If a robot's carriage overruns, it must meet the buffers at the end of its track with something solid. That is this part's only job.

- It hangs from the flat underside of the carriage's 40 mm steel deck.
- Each buffer is 80 mm in diameter with its edge rounded by 12, so its flat face is 56 across. Its axis lies 47 mm below the deck.
- Two strikers share a hit. Each buffer takes up to 1.3 kJ in 90 mm; allow a peak of 40 kN on each, along the travel.
- The top of a fixed beam passes 91 mm below the deck.
- To the sides, measured from the buffer's axis, there is a sheet cover at 41 mm and a guide block at 40 mm.
- The striking faces lie 25 mm behind the deck's edge. Beside one of the four strikers the track drive's round flange, 238 mm in diameter, is bolted under the deck; its centre is 130 mm in from the buffer's axis and 130 mm from the deck's edge.
- 480 are needed a year, two for each end of a carriage.

A plain block does this, so it is a length of sawn flat bar in S235, welded on with no machining.

The face is 60 wide and 80 high. It covers the buffer's 56 mm flat, which ends 75 mm below the deck, and still clears the beam by 11 mm and the cover and guide block at its sides by at least 10. The striker beside the drive is tighter: its nearest corner is 100 mm across and 70 mm along from the flange's centre, so 122 mm away, and clears the flange by only 3 mm.

Thickness along the travel comes from bending at the weld: 40 kN × 47 mm = 1.88 kNm. On a section 60 wide and 35 thick, with a modulus of 12,250 mm³, that is 153 MPa, under the 225 at which S235 of this thickness yields. At 25 mm thick it would be 300 MPa: the surface would yield and the block would keep a slight bend.

The weld is a fillet of 6 mm throat along each of the two 60 mm faces, with none on the sides, where the gaps are narrow. Beside the drive, the inner fillet stops 10 mm short of the corner at the flange. Even that shorter one holds: bending puts 1.88 kNm / 35 mm = 54 kN on 50 × 6 mm, or 179 MPa, and the push adds 40 kN on 110 × 6 mm, or 61 MPa, across it. Together that is 189 MPa, under the 208 allowed for fillets in S235.

The part in CadQuery (millimetres):

```python
"""Striker. Its lower end lies at z = 0 and its welded end, against the deck, at z = 80; the travel runs along y."""

import cadquery as cq

STRIKER = (60, 35, 80)

result = cq.Workplane("XY").box(*STRIKER, centered=(True, True, False))
```
